Please design the cover for the AA battery box in a toy robot's back. Zero is the plane of the box's rim; x runs from the centre line and y up from the floor.

The box is 60 mm wide and runs from y = 71 to 134, with 3 mm corners. At x = ±22 two bridges, 9.9 wide, cross from y = 132.4 to 133.9 and stand 1.8 proud of the rim. Under each is a slot 7.3 wide and 1.4 deep, open upward from y = 131.5. At (0, 68) a post 6.4 across ends level with the rim. It has a pilot for a 2.3 mm tapping screw and a seat for the O-ring that keeps the screw.

Four cells lie across at y = 80.3 to 124.7, the fattest 1.3 below the rim, and a contact spring presses each one endwise. They mustn't rattle, and children mustn't get in without a tool. We need 100,000 a year.

The cover has to hook under the bridges, hold at one screw and keep the cells down. I mould it in ABS as a 1.8 mm plate, 59.6 x 62.6 mm, which leaves 0.2 mm all round.

Two tabs, 7 wide and 1.3 thick, enter the slots with 0.1 mm to spare in depth. The top edge is notched 10.4 wide above them to clear the bridges. The cover comes free after sliding 1.8 mm down, and two raised bars outside, 46 x 6 mm, give a thumb something to push.

At the bottom a lug 7.6 wide and 1.3 thick reaches over the post, with a 2.5 mm screw hole. Inside, two ribs 1.2 deep run across all four cells and stop 0.1 mm short of the fattest ones. The slimmest AA cells, 13.5 mm across, have 1.1 mm there: the ribs keep them in, but it's the springs that have to keep them quiet. Tabs and ribs all stand on the underside, so a plain two-part mould makes the cover without slides.

The model, in build123d:

```python
"""Battery cover. About the rim of the battery box, z outward."""

import math
from collections import namedtuple
from build123d import *

LEVEL = Plane.XY
Fixing = namedtuple("Fixing", "d length head pilot clear boss well floor")
SMALL = Fixing(2.3, 6, 4.4, 1.8, 2.5, 4.2, 4.9, 1.3)
CELL_PITCH = 14.8
BOX_HALF = 30
BOX_Z = (71, 134)
BAY_Z = 102.5
CELL_ZS = [BAY_Z + CELL_PITCH * (k - 1.5) for k in range(4)]
COVER_T, COVER_TAB, COVER_TAB_X, COVER_SCREW_Z = 1.8, (7, 1.3), 22, 68
COVER_RIBS, COVER_RIB, COVER_STEP_Z = (93, 106), (46, 6), 82


def tan(degrees):
    return math.tan(math.radians(degrees))


def paired(*spots):
    """These places and their mirror images across u = 0."""
    return [(s * u, v) for u, v in spots for s in (1, -1)]


def symmetric(half):
    """The whole outline from its half at +u."""
    return [*half, *((-u, v) for u, v in reversed(half) if u)]


def cone(on, at, d, w0, w1, draft=0.0):
    """A round post or hole, d across at w0, that widens by draft toward w1."""
    seat = Plane(on.from_local_coords((*at, w0)), on.x_dir, on.z_dir * math.copysign(1, w1 - w0))
    high = abs(w1 - w0)
    return Solid.make_cone(d / 2, d / 2 + high * tan(draft), high, seat) if draft else Solid.make_cylinder(d / 2, high, seat)


def prism(on, outline, w0, w1, draft=0.0, r=0.0, grow=0.0):
    """A pad or pocket with this outline at w0, its corners rounded by r, that widens by draft toward w1."""
    wire = Wire.make_polygon([(u, v, 0) for u, v in outline])
    wire = wire.fillet_2d(r, wire.vertices()) if r else wire
    grow += max(abs(w1 - w0) * tan(draft), 0)
    face = Face(wire.offset_2d(grow, Kind.ARC if r else Kind.INTERSECTION) if grow else wire)
    wide, narrow = (w1, w0) if draft > 0 else (w0, w1)
    face = face if face.normal_at().Z * (narrow - wide) > 0 else -face
    way = Vector(0, 0, narrow - wide)
    solid = Solid.extrude_taper(face, way, abs(draft)) if draft else Solid.extrude(face, way)
    return on.offset(wide).location * (solid if solid.center().Z * way.Z > 0 else solid.mirror(Plane.XY))


def slab(on, us, vs, w0, w1, draft=0.0, r=0.0):
    """A rectangular rib, pad or pocket between us and between vs."""
    return prism(on, [(us[0], vs[0]), (us[1], vs[0]), (us[1], vs[1]), (us[0], vs[1])], w0, w1, draft, r)


half, top = BOX_HALF - 0.2, BOX_Z[1] - 0.2
wide, thick = COVER_TAB
with BuildPart() as cover:
    add(slab(LEVEL, (-half, half), (BOX_Z[0] + 0.2, top), 0, COVER_T, r=2.8))
    fillet(cover.faces().sort_by(Axis.Z)[-1].edges(), 1)
    add(prism(LEVEL, symmetric([(22, COVER_STEP_Z), (27.5, COVER_STEP_Z + 6), (27.5, 120), (9, 120), (5, 118)]), COVER_T, COVER_T + 0.7, -30, r=1.5))
    with BuildSketch(Plane.XY.offset(COVER_T + 0.7)):
        with Locations(*((0, z) for z in COVER_RIBS)):
            SlotOverall(*COVER_RIB)
    extrude(amount=1.1, taper=40)
    with BuildSketch(Plane.XY.offset(COVER_T)):
        with Locations(*paired((19, 126.3))):
            RectangleRounded(17, 9, 3)
        for s in (1, -1):
            with Locations((s * 5.3, 125.5)):
                SlotOverall(11, 3.4, rotation=s * 58)
    extrude(amount=1.3, taper=40)
    add(slab(LEVEL, (-3.8, 3.8), (COVER_SCREW_Z - 3.8, COVER_SCREW_Z + 8), 0, SMALL.floor, r=3.5))
    add([slab(LEVEL, (s * COVER_TAB_X - wide / 2 - 1.7, s * COVER_TAB_X + wide / 2 + 1.7), (BOX_Z[1] - 1.8, top + 1), -1, 5) for s in (1, -1)], mode=Mode.SUBTRACT)
    add([slab(LEVEL, (s * COVER_TAB_X - wide / 2, s * COVER_TAB_X + wide / 2), (top - 4.5, top + 0.4), 0, -thick) for s in (1, -1)])
    add([slab(LEVEL, (s * 12 - 0.6, s * 12 + 0.6), (CELL_ZS[0] - 3, CELL_ZS[3] + 3), 0, -1.2) for s in (1, -1)])  # hold the cells down
    add(cone(LEVEL, (0, COVER_SCREW_Z), SMALL.clear, -1, 5), mode=Mode.SUBTRACT)

result = cover.part
```
